An ornamental wheel hangs on one wall screw, and ringing its bell tugs it sideways. The lowest third of its rear ring must catch a second screw that stops the wheel from turning. One is needed per wheel, 1,000 a year.

Use the wheel's centre as datum, with angles from the arc's middle, seen from the wall.
- Rim segments lie in front, their backs 9 mm from the wall, from radius 77 to 109.5 mm. Their 2.1 mm pilots for 3 mm wood screws are at radius 91.5 mm, 24 and 36 degrees to either side.
- Spoke blocks, 20 mm wide, stand 1 mm proud of the segments at the middle and at both ends, 60 degrees away.
- The wall screw is 4 mm thick with a 7 to 8 mm head, whose underside is 4.5 mm off the wall. It ends up at radius 98 mm, 30 degrees clockwise. The wheel comes down 9 mm onto it.

Side load: 11 N. Indoor humidity varies from 30 to 70%.

The screw must enter as the wheel comes down, so the keyhole is open at the ring's outer edge and needs no entry hole. I rout it into a 9 mm rosewood arc, from radius 81 to 102 mm.

A 4.5 mm slot goes right through for the shank. On the segment side it widens to 9 mm for the head, 5 mm deep. That leaves a 4 mm lip, 0.5 mm less than the head's distance from the wall. The segment closes the pocket in front.

The slot's end is centred at radius 95 mm, 3 mm beyond the screw's resting place, so the wheel's weight never lands on this screw. Only the slot's flanks work, with 0.25 mm of play on each side.

Countersunk 3.4 mm holes meet the pilots, and at least 3 mm of wood stays between them and the keyhole. Housings 20.6 mm wide and 1 mm deep clear the spoke blocks.

The model, in CadQuery:

```python
"""Lower arc."""

from math import cos, radians, sin
import cadquery as cq

SPOKES, ARCS = 6, 3
PITCH, ARC_ANGLE = 360 / SPOKES, 360 / ARCS
ROOM = 0.3
ARC_SPAN = ARC_ANGLE - 0.2  # leaves that room at the butts of a ring
RING_IN, RING_OUT, RING_T, EDGE_R = 81, 102, 9, 1
FELLOE_T = 18
BLOCK = 20
HOUSING = (BLOCK - FELLOE_T) / 2  # the blocks are let into both rings
SCREW_CIRCLE = (RING_IN + RING_OUT) / 2
REAR_SCREW = 6  # degrees from a felloe's middle
RING_CLEAR = 3.4
RING_HEAD = 6
TIP = 153.5
KEY_D = 9
KEY_SLOT = 4.5
STEADY_END, STEADY_LIP = 95, 4


def polar(radius, angle):
    return radius * cos(radians(angle)), radius * sin(radians(angle))


def sector(inner, outer, angle):
    """Part of a ring, even about +y."""
    start, end = 90 - angle / 2, 90 + angle / 2
    return (
        cq.Workplane("XY")
        .moveTo(*polar(outer, start))
        .threePointArc((0, outer), polar(outer, end))
        .lineTo(*polar(inner, end))
        .threePointArc((0, inner), polar(inner, start))
        .close()
    )


def screw_places(*angles):
    return [polar(SCREW_CIRCLE, 90 + side * a) for a in angles for side in (-1, 1)]


REAR_HOLES = screw_places(PITCH / 2 - REAR_SCREW, PITCH / 2 + REAR_SCREW)
REAR_HOUSINGS = (-PITCH, 0, PITCH)


def ring_arc(housings):
    """A third of a face ring, wall side up, with housings for the spoke blocks underneath."""
    arc = sector(RING_IN, RING_OUT, ARC_SPAN).extrude(RING_T)
    arc = arc.faces(">Z").edges("%CIRCLE").fillet(EDGE_R)
    housing = (
        cq.Workplane("XY")
        .rect(BLOCK + 2 * ROOM, TIP, centered=(True, False))
        .extrude(HOUSING)
    )
    for angle in housings:
        arc = arc.cut(housing.rotate((0, 0, 0), (0, 0, 1), angle))
    return arc


def make_rear_arc():  # its joints lie on the spokes, between those of the front ring
    return (
        ring_arc(REAR_HOUSINGS)
        .faces(">Z")
        .workplane(origin=(0, 0, 0))
        .pushPoints(REAR_HOLES)
        .cskHole(RING_CLEAR, RING_HEAD, 90)
    )


arc = make_rear_arc()
for width, depth in ((KEY_D, RING_T - STEADY_LIP), (KEY_SLOT, RING_T)):
    slot = (
        cq.Workplane("XY")
        .moveTo(*polar(RING_OUT, 90 - PITCH / 2))
        .slot2D(2 * (RING_OUT - STEADY_END) + width, width, 90 - PITCH / 2)
        .extrude(depth)
    )
    arc = arc.cut(slot)

result = arc
```
